In a six-legged walking robot, this part carries the motion of a crank pin, running on a 14 mm radius, to the top of a front leg. The two pivot axes are parallel and 63 mm apart. At each end it turns freely on an oiled 4.95 mm journal, 1.4 mm long between flat faces, and on the crank pin other moving strips run close on both sides. A jammed leg can push or pull it with up to about 70 N along its length. The robot works indoors, and 20 of these are needed a year.

The load runs straight between two free pivots, so a straight flat strip does the job. I cut it by laser from half-hard C260 brass, 6 mm wide and 1.2 mm thick, and drill and ream both holes in one jig so that the 63 mm pitch repeats.

Pushing governs the thickness. At 1.2 mm the strip buckles sideways at π² × 110,000 × 0.864/63² = 236 N, over three times the load. At 0.8 mm that falls to 70 N, with nothing in hand. Going thicker would use up the 1.4 mm journal, where 1.2 mm leaves 0.2 mm of end play.

The holes are 5 mm, for 0.05 mm of running clearance. In a 6 mm strip they would leave 0.5 mm of metal each side, so the strip swells to 7 mm round each hole, which doubles it. The stress there is 70/(2 × 1.2) = 29 MPa. The ends run 6.5 mm past the hole centres.

The part in build123d (millimetres):

```python
"""Front link."""

from build123d import *

LEG_ARM = 37  # post to top joint of an end leg
MIDDLE_ARM = 39  # crank pin to top joint of a middle leg
SHIN = 45  # pivot to foot, all six legs
FRONT_LINK = 63
REAR_LINK = 61
ROCKER = 24
LEG_END = 7.5  # what a strip stands out past its end hole
MIDDLE_END = 6
LINK_END = 6.5
ROCKER_END = 4.5
STRIP_W = 6
STRIP_T = 1.2  # strong in its plane; a side knock of 7 to 9 N bends a leg or a long link
CLAMP_HOLE = 3.2  # where a joint's screw is nutted fast to a strip
PIVOT_HOLE = 5  # reamed, where a strip runs on a bush
EYE_D = 7  # a strip swells round each pivot hole, between the washers
EYE_BLEND = 1
STRIPS = {"End leg": (SHIN, LEG_ARM + LEG_END, LEG_ARM, CLAMP_HOLE),
          "Middle leg": (SHIN, MIDDLE_ARM + MIDDLE_END, MIDDLE_ARM, PIVOT_HOLE),
          "Front link": (LINK_END, FRONT_LINK + LINK_END, FRONT_LINK, PIVOT_HOLE),
          "Rear link": (LINK_END, REAR_LINK + LINK_END, REAR_LINK, PIVOT_HOLE),
          "Rocker": (ROCKER_END, ROCKER + ROCKER_END, ROCKER, CLAMP_HOLE)}


def strip(behind, beyond, pitch, second_hole, first_eye=EYE_D):
    with BuildPart() as bar:
        with BuildSketch() as outline:
            with Locations(((beyond - behind) / 2, 0)):
                Rectangle(behind + beyond, STRIP_W)
            Circle(first_eye / 2)
            if second_hole == PIVOT_HOLE:
                with Locations((pitch, 0)):
                    Circle(EYE_D / 2)
            fillet(outline.vertices().sort_by(Axis.X)[2:-2], EYE_BLEND)
        extrude(amount=STRIP_T)
        Hole(PIVOT_HOLE / 2)
        with Locations((pitch, 0)):
            Hole(second_hole / 2)
    return bar.part


result = strip(*STRIPS['Front link'])
```
